A 400 mm guide rail is screwed to one face of a 3 mm aluminium sheet spine, and this part takes the rail's ten M3 screws on the other face, where a hand can't easily hold anything. The screws lie on one straight line, 40 mm apart with the first 20 mm from the rail's end, and reach 3.5 mm out of the sheet, while slots and moving parts leave 14 mm free on each side of the line. A hand pushing the top of the raised column can pull a single screw with about 260 N; it sits hidden indoors, and one goes into each of 150 robots a year.

Ten loose nuts would each have to be held behind the sheet. One strip with ten M3 threads needs holding only until the first screws bite, and it spreads their pull along the spine.

It is laser-cut from 3 mm steel, tapped and zinc-plated. The screws reach 3.5 mm out of the sheet, so they fill all six turns of thread. The load of 260 N on roughly π × 2.5 × 3 / 2 = 12 mm² of thread is 22 MPa, far below what the steel bears.

The width of 12 mm leaves 4.5 mm beside each thread and stays well inside the free room. At 376 mm long, it runs 8 mm past the last hole at each end.

The model, in FreeCAD:

```python
"""Nut strip, drawn upright where it sits in the robot: z = 0 is the floor, the rail's lower end is at z = 350,
the screws' line at x = 0, and the strip lies on the spine's front face at y = 92.5."""

import FreeCAD as App
import Part
from FreeCAD import Vector

FRONT = Vector(0, 1, 0)
RAIL_L = 400
RAIL_Z = 550
RAIL_PITCH = 40
COLUMN_Y = 91
SPINE_T = 3
SPINE_FRONT = COLUMN_Y + SPINE_T / 2

RAIL_SCREWS = [Vector(0, SPINE_FRONT, RAIL_Z - RAIL_L / 2 + RAIL_PITCH * (k + 0.5)) for k in range(RAIL_L // RAIL_PITCH)]
NUT_STRIP_HOLES = [Part.makeCylinder(3 / 2, SPINE_T + 2, at - FRONT, FRONT) for at in RAIL_SCREWS]  # tapped M3, through

strip_l = RAIL_L - 24
strip = Part.makeBox(12, SPINE_T, strip_l, Vector(-6, SPINE_FRONT, RAIL_Z - strip_l / 2))
corners = [e for e in strip.Edges if abs(e.Length - SPINE_T) < 1e-6]
strip = strip.makeFillet(2, corners)
strip = strip.cut(NUT_STRIP_HOLES)

result = strip
Part.show(result)
```
